- Joins a bought button box to the sloped top of a post.
- Datum: the centre of the box's underside, which measures 80 × 118 mm.
- The box has two M4 threads on its long centreline, 44 mm either side of the centre, and a 20.5 mm cable entry in the middle.
- Below: a 35 mm square tube cut at 30°, centred, covering 40 mm across the box and 35 mm along it. It is welded on.
- A 9 mm cable comes up the tube into the box, through a grommet for a 14 mm hole in a 3 mm wall. The grommet's rim is 20 mm in diameter.
- Load: 200 N when the stop button near one end is struck.
- Spatter and dust; no edge should stick out beyond the box.
- 30 a year.

The box hides the plate if the plate is smaller, so it is 76 × 110 mm: 2 mm inside the box at the sides and 4 mm at the ends, with 6 mm corner radii. It is laser cut from mild steel, which welds to the tube.

The grommet sets the thickness at 3 mm. That also carries the blow: 200 N at a screw acts 44 − 17.5 = 26.5 mm from the tube, where its wall holds the plate over only 40 mm of the width, and 5,300 N mm over 40 × 3² / 6 = 60 mm³ gives 88 MPa. Mild steel yields at 235 MPa.

The 14 mm centre hole lies inside the tube and takes the grommet, whose 20 mm rim fits into the box's 20.5 mm entry, so the box sits flat. Two 4.5 mm holes stand 88 mm apart for M4 screws from below. Their centres are 26.5 mm from the tube's wall, which leaves room for a key.

The part in CadQuery (millimetres):

```python
"""Post head. The tube meets it from below at z = 0; the brief's datum, the centre of the box's underside, lies at z = 3."""

import cadquery as cq

CLEARANCE = {3: 3.4, 4: 4.5, 6: 6.6, 8: 9, 10: 11, 12: 13.5, 16: 17.5}
GROMMET_HOLE = 14
POST_WALL = 3
POST_HEAD = (76, 110)
POST_HEAD_T = POST_WALL
STATION_SCREWS = [(0, -44), (0, 44)]

result = (
    cq.Workplane("XY")
    .box(*POST_HEAD, POST_HEAD_T, centered=(True, True, False))
    .edges("|Z")
    .fillet(6)
    .faces(">Z")
    .workplane(origin=(0, 0, POST_HEAD_T))
    .hole(GROMMET_HOLE)
    .faces(">Z")
    .workplane(origin=(0, 0, POST_HEAD_T))
    .pushPoints(STATION_SCREWS)
    .hole(CLEARANCE[4])
)
```
